Needed: 20,000 wheels a year for the fastest compound gear of a model helicopter's servo, which reverses constantly, so keep it light.

Datum is the lower end of the steel pinion that carries the wheel. The pinion's toothed stub is Ø4.4 mm (14 teeth, module 0.3, shift +0.3, root Ø3.63) and runs up to a shoulder at 0.9 mm; its lowest 0.1 mm must stay free as a thrust face.

A brass motor pinion drives the wheel from 9.0 mm away: 14 teeth, module 0.3, 20°, shift +0.3, teeth from −0.4 to 1.3 mm. Ratio 46 : 14. The wheel's share of the backlash is 0.05 mm before any coating. A second wheel passes above at 1.4 mm, and fixed plastic lies below at −0.2 mm.

The wheel delivers 33 mN m at stall and turns at up to 7,500 rpm in grease.

Between the free thrust face and the shoulder there is room for 0.8 mm, and the wheel uses all of it. That leaves 0.5 mm to the wheel above. The tooth load is 33 / 6.9 = 4.8 N, about 67 MPa at the root, so aluminium 7075-T6 is strong enough and keeps the inertia low. Hard anodising gives the teeth a wearing surface. The hole is masked for it: a 0.025 mm layer, half of it growth, would raise the interference on the stub from 0.04 to 0.065 mm.

The 46 teeth are shifted by −0.3 to keep the 9.0 mm centres, which makes the tip circle 14.22 mm.

The hole is broached to the pinion's tooth form, Ø4.36 mm over and Ø3.9 mm inside: the teeth drive, and 0.04 mm of interference holds. The blank is turned, broached and then hobbed from that hole, so that teeth and hole run true. The disc stays plain, with no web or lightening holes.

The model, in CadQuery:

```python
"""First wheel. Its lower face is at z = 0, which is 0.1 mm above the pinion's lower end."""

import math
import cadquery as cq

mesh_1 = (0.3, 14, 46, 0.3, 0.07)  # motor to gear 1
mesh_2 = (0.3, 14, 46, 0.3, 0.07)  # gear 1 to gear 2
pressure_angle, pinion_thinning = 20, 0.02  # the pinion's share of the backlash
press_grip = 0.02
wheel_1_t = 0.8
stub_1_d = 4.4
hole_1_d = 3.9


def polar(radius, angle):
    return radius * math.cos(angle), radius * math.sin(angle)


def pinion_of(mesh):
    return mesh[0], mesh[1], mesh[3], pinion_thinning


def wheel_of(mesh):
    return mesh[0], mesh[2], -mesh[3], round(mesh[4] - pinion_thinning, 3)


def tip_d(gear):
    module, teeth, shift, _ = gear
    return module * (teeth + 2 + 2 * shift)


def toothed(gear, outer_d=None, root_d=None):
    """The outline of an involute gear, with a gap on +X."""
    module, teeth, shift, thinning = gear
    alpha = math.radians(pressure_angle)
    base = module * teeth / 2 * math.cos(alpha)
    tip = (outer_d or tip_d(gear)) / 2
    root = (root_d or module * (teeth - 2.5 + 2 * shift)) / 2
    foot = base if base > root + 0.02 else root
    pitch = 2 * math.pi / teeth

    def half(radius):
        roll = math.acos(min(base / radius, 1))
        thickness = math.pi / 2 + 2 * shift * math.tan(alpha) - thinning / module
        return thickness / teeth + math.tan(alpha) - alpha - math.tan(roll) + roll

    flank = (foot + tip) / 2
    outline = cq.Workplane("XY").moveTo(*polar(root, pitch / 2 - half(foot)))
    for k in range(teeth):
        middle = (k + 0.5) * pitch
        if foot > root:
            outline = outline.lineTo(*polar(foot, middle - half(foot)))
        outline = (
            outline
            .threePointArc(polar(flank, middle - half(flank)), polar(tip, middle - half(tip)))
            .threePointArc(polar(tip, middle), polar(tip, middle + half(tip)))
            .threePointArc(polar(flank, middle + half(flank)), polar(foot, middle + half(foot)))
        )
        if foot > root:
            outline = outline.lineTo(*polar(root, middle + half(foot)))
        outline = outline.threePointArc(
            polar(root, middle + pitch / 2), polar(root, middle + pitch - half(foot))
        )
    return outline.close()


def toothed_hole(mesh, stub_d, hole_d):
    return toothed(pinion_of(mesh), stub_d - 2 * press_grip, hole_d)


wheel = (
    toothed(wheel_of(mesh_1))
    .extrude(wheel_1_t)
    .cut(toothed_hole(mesh_2, stub_1_d, hole_1_d).extrude(wheel_1_t))
)

result = wheel
```
